- Middle of a small servo's case: gears above, motor and sensor below. x from its centre, z from underside, mm.
- Meets cover at z 1.7, top case (opening 33 x 13) at z 16; four 1.4 screws on 31.8 x 11.8.
- -x end: lead grommet 5.2 x 2.8 above z 1.7.
- Passes a 35.6 x 15.6 cut-out.
- x -6.2: bearing 6 x 2, top at z 14.3; sensor 9.5 wide, 3.2 deep, face at z 10, 5 bush, 1.7 screw at x -12.55; 12.5 wheel from z 20.25.
- Board 16.6 x 12.8 about x -5.8, upper face at z 4.5.
- x 1.9: 1.48 pin from z 12.7 up; 12.34 wheels from z 14.55 and z 17.8.
- x 9.4: 1.18 pin from z 15.8 up; 12.34 wheel from z 16.65.
- x 9.25: 12 motor, face at z 13.5, 4 boss, two 1.4 holes at y ±3.75; 3.52 pinion, shaft to z 15.5.
- Stops a 1.5 steel pin, radius 3.85 about x -6.2, foot at z 16.45, ±95 degrees from -x: 153 N.
- Dry, greased; 200,000 a year.

The part must hold a bearing, a sensor, a motor and two pins in line, so one moulding in PA6-GF30 does it; at 200,000 a year the mould pays.

A 0.8 mm deck separates gears from motor. The bearing and the sensor's bush sit on one axis, in seats whose six crush ribs stand 0.06 mm under size, so they centre despite moulding scatter. The motor's boss is held the same way, and two pegs enter its face holes to take its torque.

The second pin stands almost over the motor shaft. A hood 6.2 mm across covers the motor pinion and carries that pin's socket. The socket ends in a cone that keeps the pin off the shaft. The hood is cut away where the wheel passes.

The end stops rise from the deck to z 20.05. Their ends slant 20 degrees, to push into the thick of the stop, so 153 N round the axis becomes 153 / cos 20° = 163 N square to the face. On about 1.5 x 3.25 mm, the mean pressure is 33 MPa.

CAD program (CadQuery, mm):

```python
"""Middle case."""

import math
import cadquery as cq

LENGTH, WIDTH, CORNER_R, WALL, EDGE_R = 35, 15, 0.7, 1, 0.25
DRAFT = 0.5
LEAN = math.tan(math.radians(DRAFT))
LOWER_SEAM, UPPER_SEAM = 1.7, 16
SEAM_BREAK = 0.1
FLARE = (UPPER_SEAM - LOWER_SEAM) * LEAN
SCREW_PITCH = (31.8, 11.8)
SCREW_HOLE = 1.6
COLUMN_R = 1.75
LIP_T = 0.85
LIP_H = 0.9
LIP_PLAY = 0.05
RIB_T = 0.95


def centres(pinion, wheel):
    return wheel[0] * (pinion[1] + wheel[1]) / 2


# Gears: module, teeth
MOTOR_PINION, PINION_2 = (0.3, 9), (0.3, 10)
WHEEL_1 = WHEEL_3 = (0.3, 40)
WHEEL_1_TIP = 12.34
PINION_3, OUTPUT_WHEEL = (0.4, 10), (0.4, 30)
OUTPUT_SPREAD = 0.1  # the last pair's shifts set it further apart, where it works at 22 degrees
OUTPUT_X = -6.2
MIDDLE_X = OUTPUT_X + centres(PINION_3, OUTPUT_WHEEL) + OUTPUT_SPREAD
SECOND_X = MIDDLE_X + centres(PINION_2, WHEEL_3)
MOTOR_X = MIDDLE_X + centres(MOTOR_PINION, WHEEL_1)

GEAR_1_Z, GEAR_1_BORE = 14.55, 1.5
GEAR_2_Z, GEAR_2_BORE = 16.65, 1.2
LEAD_IN, FINE_LEAD_IN, TIP_ROOM, ROOM = 0.15, 0.1, 0.15, 0.2
HUB_D = 2.2
HUB_H = 0.15
GREASE_GAP = 0.05
PIN_PLAY = 0.02
PIN_PUSH = 0.01
PIN_BOSS_D = 3.2
LONG_PIN_D = GEAR_1_BORE - PIN_PLAY
LONG_PIN_Z = 12.7
SHORT_PIN_D = GEAR_2_BORE - PIN_PLAY
OUTPUT_WHEEL_Z = 20.25
OUTPUT_FACE = 4.2
STOP_ANGLE = 95
STOP_PIN_D = 1.5
STOP_PIN_L = 8
STOP_PIN_R = 3.85
STOP_PIN_Z = OUTPUT_WHEEL_Z + OUTPUT_FACE - STOP_PIN_L
STOP_X, STOP_Y = (-12, -6.8, -1.8), (2.6, 5.2, 6.3)
STOP_PLAY, STOP_FLOOR_ROOM, STOP_FILLET, STOP_SLANT = 0.15, 0.45, 0.8, 20
BEARING_D, BEARING_W, BEARING_Z = 6, 2, 12.3  # MR63
SEAT_PLAY = 0.04
CRUSH = 0.06
CRUSH_RIBS, CRUSH_RIB_W = 6, 0.25
MOTOR_D = 12
MOTOR_Z = 13.5
MOTOR_PLAY = 0.05
MOTOR_BOSS_D = 4
MOTOR_KEY_Y = 3.75
MOTOR_PEG = (1.3, 0.7)
DECK_Z, HOOD_D, HOOD_Z = 14.3, 6.2, 15.65
MOTOR_RIB_X, MOTOR_RIB_Z = 3.4, 4
POT_W = 9.5
POT_H = 3.2
POT_Z = 10
POT_BUSH_D = 5
POT_SCREW_X = -12.55
POT_SCREW_D = 1.7
POT_SCREW_L = 5
POT_PILOT = 1.4
POT_RIBS = (OUTPUT_X - 3, OUTPUT_X + 3)
BOARD_X = -5.8
BOARD_Z = 4.5
BOARD_L = 16.6
NOTCH_W = 5.2
NOTCH_H = 2.8


def polar(radius, degrees):
    return cq.Vector(radius * math.cos(math.radians(degrees)), radius * math.sin(math.radians(degrees)))


def level(z, x=0):
    return cq.Workplane("XY", origin=(x, 0, z))


def room_outline(z, inset=0):
    """The inside of the case at this height, between the four screw columns."""
    inset += (z - UPPER_SEAM) * LEAN
    column = COLUMN_R + inset
    corner = cq.Sketch().rect(4 * column, 4 * column).vertices().fillet(column)
    outline = (
        cq.Sketch()
        .rect(LENGTH - 2 * (WALL + inset), WIDTH - 2 * (WALL + inset))
        .rarray(SCREW_PITCH[0] + 2 * column, SCREW_PITCH[1] + 2 * column, 2, 2)
        .face(corner, mode="s")
        .reset()
        .vertices(">X or <X or >Y or <Y")
        .fillet(0.3)
    )
    return outline.moved(cq.Location((0, 0, z)))


def hollow(mouth, floor, inset=0):
    """The room between two heights, rounded where the walls meet its floor."""
    floor_inset = inset + LIP_PLAY if floor < mouth else inset
    return (
        cq.Workplane("XY")
        .placeSketch(room_outline(mouth, inset), room_outline(floor, floor_inset))
        .loft(ruled=True)
        .faces("<Z" if floor < mouth else ">Z")
        .edges()
        .fillet(EDGE_R)
    )


def ribbed_seat(d, depth):
    """Its mouth lies on z = 0, and it runs upward; crush ribs grip and centre a ring or boss, and the wall carries the load."""
    ribs = level(0).polarArray(d / 2, 0, 360, CRUSH_RIBS).rect(2 * CRUSH_RIB_W, CRUSH_RIB_W).extrude(depth)
    return (
        level(0)
        .circle((d + SEAT_PLAY) / 2)
        .extrude(depth)
        .cut(ribs)
        .union(level(0).circle((d - CRUSH) / 2).extrude(depth))
        .union(cq.Solid.makeCone(d / 2 + LEAD_IN, d / 2 - CRUSH, 2 * LEAD_IN))
    )


def stop_track():
    """The way of the stop pin, with a rounded floor. The pin meets its ends at the stop angle; they are slanted, and so lead its push outward into the thick of the stops."""
    floor, width = STOP_PIN_Z - STOP_FLOOR_ROOM, STOP_PIN_D + 2 * STOP_PLAY
    end = STOP_ANGLE - math.degrees(STOP_PLAY / math.cos(math.radians(STOP_SLANT)) / STOP_PIN_R)
    half = width / 2
    outer_r, inner_r = STOP_PIN_R + half, STOP_PIN_R - half
    start, heading = 180 - end, STOP_SLANT - end
    tip = polar(STOP_PIN_R, start)
    far = tip + polar(width, heading)
    # The slanted end's inner flank meets the inner arc here
    bend = heading + 90 + math.degrees(math.acos((STOP_PIN_R * math.sin(math.radians(STOP_SLANT)) - half) / inner_r))
    points = [
        polar(outer_r, start),
        tip + polar(half, (start + heading + 90) / 2),
        tip + polar(half, heading + 90),
        far + polar(half, heading + 90),
        far + polar(half, heading),
        far + polar(half, heading - 90),
        polar(inner_r, bend),
    ]
    a, b, c, d, e, f, g = [(p.x, p.y) for p in points]
    a2, b2, c2, d2, e2, f2, g2 = [(p.x, -p.y) for p in points]
    return (
        level(floor, OUTPUT_X)
        .moveTo(*a)
        .threePointArc((-outer_r, 0), a2)
        .threePointArc(b2, c2)
        .lineTo(*d2)
        .threePointArc(e2, f2)
        .lineTo(*g2)
        .threePointArc((-inner_r, 0), g)
        .lineTo(*f)
        .threePointArc(e, d)
        .lineTo(*c)
        .threePointArc(b, a)
        .close()
        .extrude(OUTPUT_WHEEL_Z - floor, taper=-DRAFT)
        .faces("<Z")
        .edges()
        .fillet(STOP_FILLET)
    )


lip_top, stop_top = UPPER_SEAM + LIP_H, OUTPUT_WHEEL_Z - ROOM
inner_y, pot_back, hood_top = WIDTH / 2 - WALL, POT_Z - POT_H, GEAR_2_Z - GREASE_GAP
deck_pad, wheel_room, long_floor = GEAR_1_Z - GREASE_GAP, WHEEL_1_TIP / 2 + TIP_ROOM, LONG_PIN_Z - ROOM
lip_gap = 3.4

body = cq.Sketch().rect(LENGTH + 2 * FLARE, WIDTH + 2 * FLARE).vertices().fillet(CORNER_R + FLARE)
case = (
    level(LOWER_SEAM)
    .placeSketch(body)
    .extrude(UPPER_SEAM - LOWER_SEAM, taper=DRAFT)
    .faces("<Z or >Z")
    .edges()
    .chamfer(SEAM_BREAK)
)

# Locating lip round the sunken gear deck, broken beside the first and second wheels
lip = (
    cq.Workplane("XY")
    .placeSketch(room_outline(UPPER_SEAM, LIP_PLAY), room_outline(lip_top, 2 * LIP_PLAY))
    .loft(ruled=True)
)
case = (
    case.union(lip)
    .cut(hollow(lip_top, DECK_Z, 2 * LIP_PLAY + LIP_T))
    .cut(level(DECK_Z, MIDDLE_X).box(2 * lip_gap, 2 * inner_y, lip_top - DECK_Z, centered=(True, True, False)))
    .cut(level(UPPER_SEAM, SECOND_X).circle(wheel_room).extrude(LIP_H))
    .cut(
        level(UPPER_SEAM, (MIDDLE_X + SECOND_X) / 2)
        .rect(SECOND_X - MIDDLE_X + 2 * lip_gap, WIDTH)
        .extrude(LIP_H)
    )
)

# Two end stops on the deck, clear of the lower bearing and the wheels; the stop pin's track ends in them as a cradle
(tail, heel, nose), (inside, flank, back) = STOP_X, STOP_Y
stop = (
    cq.Sketch()
    .polygon([
        (tail, back), (tail, flank), (heel - 2 * WALL, flank), (heel, inside),
        (nose, inside), (nose, back), (tail, back),
    ])
    .push([(OUTPUT_X, 0)])
    .circle(BEARING_D / 2 + ROOM, mode="s")
    .reset()
    .push([(MIDDLE_X, 0)])
    .circle(wheel_room, mode="s")
    .reset()
)
stops = level(DECK_Z).placeSketch(stop).extrude(stop_top - DECK_Z, taper=DRAFT).mirror("XZ", union=True)
case = case.union(stops).cut(stop_track())

# Hood over the motor pinion, which steadies the short pin and lets the first wheel pass; thrust pads
hood = (
    cq.Sketch()
    .push([(MOTOR_X, 0)])
    .circle(HOOD_D / 2)
    .reset()
    .push([(MIDDLE_X, 0)])
    .circle(wheel_room, mode="s")
    .reset()
)
case = case.union(level(DECK_Z).placeSketch(hood).extrude(hood_top - HUB_H - DECK_Z, taper=DRAFT))
for x, top in ((SECOND_X, hood_top), (MIDDLE_X, deck_pad)):
    case = case.union(level(top - 2 * HUB_H, x).circle(HUB_D / 2).extrude(2 * HUB_H))

# Room below the deck
case = case.cut(hollow(LOWER_SEAM, MOTOR_Z))
ceiling = cq.Plane(origin=(0, 0, MOTOR_Z), xDir=(1, 0, 0), normal=(0, 0, -1))

# Ribs on both walls: they key the potentiometer and back the board, stop the board's end, and cradle the motor
ribs = [
    *((x, POT_W / 2 + LIP_PLAY, BOARD_Z + ROOM) for x in POT_RIBS),
    (BOARD_X + BOARD_L / 2 + ROOM + WALL / 2, inner_y - WALL, BOARD_Z - 1.5),
    *((MOTOR_X + side * MOTOR_RIB_X, inner_y - 2.2, MOTOR_RIB_Z) for side in (-1, 1)),
]
for x, tip, foot in ribs:
    root = (WIDTH - WALL) / 2
    case = case.union(
        cq.Workplane(ceiling)
        .pushPoints([(x, (root + tip) / 2), (x, -(root + tip) / 2)])
        .rect(WALL, root - tip)
        .extrude(MOTOR_Z - foot, taper=DRAFT)
    )

# Bearing tube and web, on which the potentiometer seats; its screw boss, cut short so that the screw clamps; the long pin's boss
for x, d, foot in (
    (OUTPUT_X, BEARING_D + 2 * LIP_T, POT_Z),
    (POT_SCREW_X, 2 * POT_SCREW_D, pot_back + ROOM),
    (MIDDLE_X, PIN_BOSS_D, long_floor - 0.8),
):
    case = case.union(
        cq.Solid.makeCone(d / 2, d / 2 + (MOTOR_Z - foot) * LEAN, MOTOR_Z - foot, cq.Vector(x, 0, foot))
    )
for start, stop_x, foot in (
    (-LENGTH / 2 + WALL / 2, POT_SCREW_X, pot_back + WALL),
    (POT_SCREW_X, OUTPUT_X, POT_Z),
    (OUTPUT_X, MIDDLE_X, long_floor - 0.5),
):
    case = case.union(
        cq.Workplane(ceiling)
        .center((start + stop_x) / 2, 0)
        .rect(stop_x - start, RIB_T)
        .extrude(MOTOR_Z - foot, taper=DRAFT)
    )

# Motor pocket: crush ribs centre the motor's boss, and two pegs in its front face take its torque
pocket_r, (peg_d, peg_h) = (MOTOR_D + MOTOR_PLAY) / 2, MOTOR_PEG
pocket_h = MOTOR_Z - MOTOR_RIB_Z
case = case.cut(
    cq.Solid.makeCone(pocket_r + pocket_h * LEAN, pocket_r, pocket_h, cq.Vector(MOTOR_X, 0, MOTOR_RIB_Z))
).cut(ribbed_seat(MOTOR_BOSS_D, HOOD_Z - MOTOR_Z).translate((MOTOR_X, 0, MOTOR_Z)))
for y in (-MOTOR_KEY_Y, MOTOR_KEY_Y):
    case = case.union(
        cq.Solid.makeCone(peg_d / 2 - FINE_LEAD_IN, peg_d / 2, peg_h, cq.Vector(MOTOR_X, y, MOTOR_Z - peg_h))
    )

# Seats in line for the bearing and the potentiometer's bush; pin sockets, screw holes and the grommet's notch
bearing_seat = ribbed_seat(BEARING_D, BEARING_W).rotate((0, 0, 0), (1, 0, 0), 180)
case = case.cut(bearing_seat.translate((OUTPUT_X, 0, DECK_Z)))
case = case.cut(ribbed_seat(POT_BUSH_D, BEARING_Z - POT_Z).translate((OUTPUT_X, 0, POT_Z)))
for x, d, mouth, floor in (
    (MIDDLE_X, LONG_PIN_D, deck_pad, long_floor),
    (SECOND_X, SHORT_PIN_D, hood_top, HOOD_Z + ROOM),
):
    socket_r = (d - PIN_PUSH) / 2
    case = case.cut(level(floor, x).circle(socket_r).extrude(mouth - floor)).cut(
        cq.Solid.makeCone(socket_r, socket_r + FINE_LEAD_IN, FINE_LEAD_IN, cq.Vector(x, 0, mouth - FINE_LEAD_IN))
    )
# The short pin's socket ends in a cone, which keeps the pin off the motor's shaft
short_r = (SHORT_PIN_D - PIN_PUSH) / 2
case = case.cut(cq.Solid.makeCone(short_r - ROOM, short_r, ROOM, cq.Vector(SECOND_X, 0, HOOD_Z)))
case = case.cut(level(pot_back, POT_SCREW_X).circle(POT_PILOT / 2).extrude(POT_SCREW_L + 1.5))
case = case.cut(
    level(LOWER_SEAM).rarray(*SCREW_PITCH, 2, 2).circle(SCREW_HOLE / 2).extrude(UPPER_SEAM - LOWER_SEAM)
)
case = case.cut(level(LOWER_SEAM, -LENGTH / 2).box(3 * WALL, NOTCH_W, NOTCH_H, centered=(True, True, False)))

result = case
```
